A 55 kg robot stands on three of these when it is out of its machine.

- Screws up into a flat plate: M10 thread, 16 mm of full thread
- A connector box hangs 88 mm below that plate and must clear the floor by 15 mm or more; its nearest wall is 18 mm from the leg's axis
- The lower end takes a bought rubber tip for 20 mm rod, with a socket 30 mm deep and a sole 8 mm thick
- One leg may carry the whole weight for a moment when the robot is set down: 540 N
- Fitted and removed with an ordinary open spanner, close under the plate
- Clean room, no paint that can flake
- 450 a year

The box and the floor set the length. 88 mm of box plus 15 mm of clearance is 103 mm; a 97 mm body on an 8 mm sole gives 105, so the box clears by 17 mm.

The rubber tip fixes the diameter at 20 mm. Strength does not matter here: across the spanner flats 293 mm² is left, and 540 N puts under 2 MPa on it.

I turn it from 20 mm bar in 303, which cuts freely and needs no coating. One end becomes an M10 stud 14 mm long, short enough not to bottom in the 16 mm thread. A 3 mm relief at the stud's root lets the shoulder seat flat on the plate, so the shoulder takes the weight and not the thread. Two flats 17 mm apart run 21 mm down from the shoulder, where the spanner goes.

The model, in CadQuery:

```python
"""Leg."""

import cadquery as cq

PITCH = 1.5  # ISO metric
EDGE = 0.5  # chamfer and lead-in
BASE_Z = 105
LEG_D, LEG_FLATS, LEG_FLAT_H, LEG_STUD, LEG_STUD_L = 20, 17, 21, 10, 14
FOOT_SOLE = 8
LEG_L = BASE_Z - FOOT_SOLE

# A rod that ends in a threaded stud, with a relief at its root.
relief, root = 2 * PITCH, LEG_STUD - 1.5 * PITCH

leg = (
    cq.Workplane("XY")
    .circle(LEG_D / 2)
    .extrude(LEG_L)
    .faces("|Z")
    .edges()
    .chamfer(EDGE)
    .faces(">Z")
    .workplane()
    .circle(root / 2)
    .extrude(relief)
    .faces(">Z")
    .workplane()
    .circle(LEG_STUD / 2)
    .extrude(LEG_STUD_L - relief)
    .faces(">Z")
    .edges()
    .chamfer(EDGE)
)

flats = (
    cq.Workplane("XY", origin=(0, 0, LEG_L))
    .pushPoints([(side * (LEG_FLATS + LEG_D) / 2, 0) for side in (-1, 1)])
    .rect(LEG_D, LEG_D)
    .extrude(-LEG_FLAT_H)
)

result = leg.cut(flats)
```
